- One of four soft mounts between a drone's frame and the plate that carries its camera.
- Datum: underside of the frame's floor at z 0, on the mount's upright axis.
- Frame floor: z 0 to 1.1. Camera plate: z 5.5 to 6.6. Each has a 4 mm hole on the axis.
- The four stand at the corners of a 28 x 19.5 mm rectangle. The camera, up to 15 g, rests on them.
- Rotors shake the frame at 105 Hz in hover and up to 158 Hz. The camera's own bounce should stay below 50 Hz.
- It must go in by hand from one side and hold in both directions, also when the boxed craft falls 1 m.
- 0 to 40 °C; 200,000 a year.

To stay under 50 Hz with 15 g, the four mounts together may have at most (2π x 50)² x 0.015 = 1,480 N/m. I aim at 0.2 N/mm each, 800 N/m in all, which gives 37 Hz. Shake at 105 Hz then falls to about a seventh, while the camera sags by only 0.2 mm.

A solid plug only 4.4 mm high between the plates would be far too stiff. So the damper is a hollow ball of soft silicone, Shore 30 A, 9.6 mm across with a 0.55 mm wall, which bends instead of being squeezed.

At each end a 4 mm neck fills the plate's hole, between a collar and a tapered head of 5.4 mm. The head is pulled through the hole and springs out behind it, so the mount holds both ways in flight.

On its own the ball would not hold in the 1 m fall. If the box stops the craft within 20 mm, the camera pulls with 50 times its weight, 7.4 N or 1.8 N a mount. At 0.2 N/mm that asks for 9 mm of stretch from a ball 4.4 mm high, and the soft head, whose lip is only 0.7 mm wide, folds in again and slips out. So each mount gets a loose nylon tag pin through its bore, like those that hold price tags: a 0.8 mm thread with a 6 mm head at one end and a crossbar at the other, 7 mm long and 1.5 mm thick, 10.6 mm apart. The pin is a piece of its own; the model shows the mount alone.

A slit 2 mm needle carries the crossbar lengthwise through the bore from above, with the thread beside it. To spring crosswise behind the 4 mm hole, the bar needs 3.5 mm of thread beyond the mount. The mount is 8.8 mm long, so the pin leaves 1.8 mm. The rest comes from pressing the camera plate down by 2 mm, for which the ball's hollow, 2.1 mm high, has room. So the pin too goes in by hand from one side.

In the fall the ball stretches by those 1.8 mm and pulls its heads with only 0.4 N. Then the pin holds the plates together, with a jerk. If the soft heads under its two ends give 1 mm in all, the pull peaks at 2 x 1.8 N x 2.8 mm / 1 mm = 10 N. That puts 20 MPa on the thread and 30 MPa on the bar across the hole, where nylon bears about 50.

A 2.9 mm bore runs right through. It lets the heads fold in, and the moulded ball is blown off its core pin there. Stiffness is to be tested, and so is the fall in the box, since the give of the heads is an estimate.

The model, in CadQuery:

```python
"""Damper. A hollow ball with a groove at each end; z = 0 is the underside of the frame's floor, here called the chin"""

import cadquery as cq

WALL = 1.1
CHIN_Z = 34.5
CARRIER_Z = 40
DAMPER_D, DAMPER_WALL, DAMPER_NECK_D, DAMPER_COLLAR = 9.6, 0.55, 4, (5.2, 0.6)  # Shore 30 A; the aim is 0.2 N/mm each, 37 Hz under the camera


def damper_bore():
    """The hollow of a damper, which a core pin forms. A nylon tag pin, a piece of its own, runs loose through it."""
    (collar, seat), bore, span = DAMPER_COLLAR, DAMPER_NECK_D / 2 - DAMPER_WALL, CARRIER_Z - CHIN_Z
    middle, reach = (span + WALL) / 2, (span + 8) / 2
    rx, rz = (DAMPER_D - collar) / 2 - DAMPER_WALL, (span - WALL) / 2 - seat - DAMPER_WALL
    return (
        cq.Workplane("XZ")
        .moveTo(0, middle - reach)
        .lineTo(bore, middle - reach)
        .lineTo(bore, middle - rz)
        .lineTo(collar / 2, middle - rz)
        .ellipseArc(rx, rz, 270, 360)
        .ellipseArc(rx, rz, 0, 90)
        .lineTo(bore, middle + rz)
        .lineTo(bore, middle + reach)
        .lineTo(0, middle + reach)
        .close()
        .revolve(360, (0, 0, 0), (0, 1, 0))
    )


(collar, seat), neck, span = DAMPER_COLLAR, DAMPER_NECK_D / 2, CARRIER_Z - CHIN_Z
top = span + WALL
rx, rz = (DAMPER_D - collar) / 2, (span - WALL) / 2 - seat
damper = (
    cq.Workplane("XZ")
    .moveTo(0, -1.1)
    .lineTo(neck, -1.1)
    .lineTo(neck + 0.7, -0.5)
    .lineTo(neck + 0.7, 0)
    .lineTo(neck, 0)
    .lineTo(neck, WALL)
    .lineTo(collar / 2, WALL)
    .lineTo(collar / 2, WALL + seat)
    .ellipseArc(rx, rz, 270, 360)
    .ellipseArc(rx, rz, 0, 90)
    .lineTo(collar / 2, span)
    .lineTo(neck, span)
    .lineTo(neck, top)
    .lineTo(neck + 0.7, top)
    .lineTo(neck + 0.7, top + 0.5)
    .lineTo(neck, top + 1.1)
    .lineTo(0, top + 1.1)
    .close()
    .revolve(360, (0, 0, 0), (0, 1, 0))
    .cut(damper_bore())
)

result = damper
```
